An adsorber cleans helium in a bed of 300 g of carbon granules, held between two glass-felt pads in an upright steel tube. Design the screen that backs each pad and lets the gas through over the bed's whole width. The tube's bore is 70 mm and can vary by 0.4 mm. Each screen rests on a central boss with a 21 mm face, 8 mm clear of the vessel's end, and a dip pipe of 6.35 mm passes through it 25 mm off the axis. The pads are 72 mm across before fitting, with a 6 mm hole for the pipe. About 0.2 l/s of dry helium flows at 1.9 MPa, and no dirt may get into it. With two in each adsorber, 300 new units a year need 600.

Felt holds back the carbon, so the screen only has to carry the felt and spread the gas. That allows plain 3 mm holes, 50 of them in three rings at radii of 16, 24 and 31 mm. Together they open 50 × 7.07 = 353 mm², and 0.2 l/s passes at about 0.6 m/s. The innermost ring starts outside the boss, so no hole is covered. Two places in the rings stay empty to leave metal round the dip pipe.

The disc is 69.4 mm across. It still enters a bore that comes out at 69.6 mm, and the oversize felt closes the gap at its edge. The pipe's hole is 6.95 mm, which gives the same 0.6 mm of play.

It is laser-cut from 1.2 mm stainless steel 304, which can stay bare in clean gas, and tumbled to remove burrs. The pattern is symmetrical about the line through the pipe, so one screen serves both ends, either face up.

The part in CadQuery (millimetres):

```python
"""Screen."""

import math
import cadquery as cq

THIN = 1.2                                    # the thin sheet
ADSORBER_D = 75
SHELL_WALL = 2.5
SPIGOT_PLAY = 0.6
PORT_R = 25
SCREEN_RINGS = [(16, 12), (24, 16), (31, 24)]  # radius, holes of 3
GAS = (6.35, 0.8, 13)


def polar(r, angle, centre=(0, 0)):
    return centre[0] + r * math.cos(math.radians(angle)), centre[1] + r * math.sin(math.radians(angle))


BED_D = ADSORBER_D - 2 * SHELL_WALL
SCREEN_HOLES = [p for r, n in SCREEN_RINGS for k in range(n) if math.dist(p := polar(r, 360 * k / n), (PORT_R, 0)) > 7]


def bed_layer(height, play=0):
    """A layer of the adsorber's filling, round the dip pipe."""
    return (
        cq.Workplane("XY")
        .circle((BED_D - play) / 2)
        .moveTo(PORT_R, 0)
        .circle((GAS[0] + play) / 2)
        .extrude(height)
    )


screen = (
    bed_layer(THIN, SPIGOT_PLAY)
    .faces(">Z")
    .workplane(origin=(0, 0, THIN))
    .pushPoints(SCREEN_HOLES)
    .hole(3)
)

result = screen
```
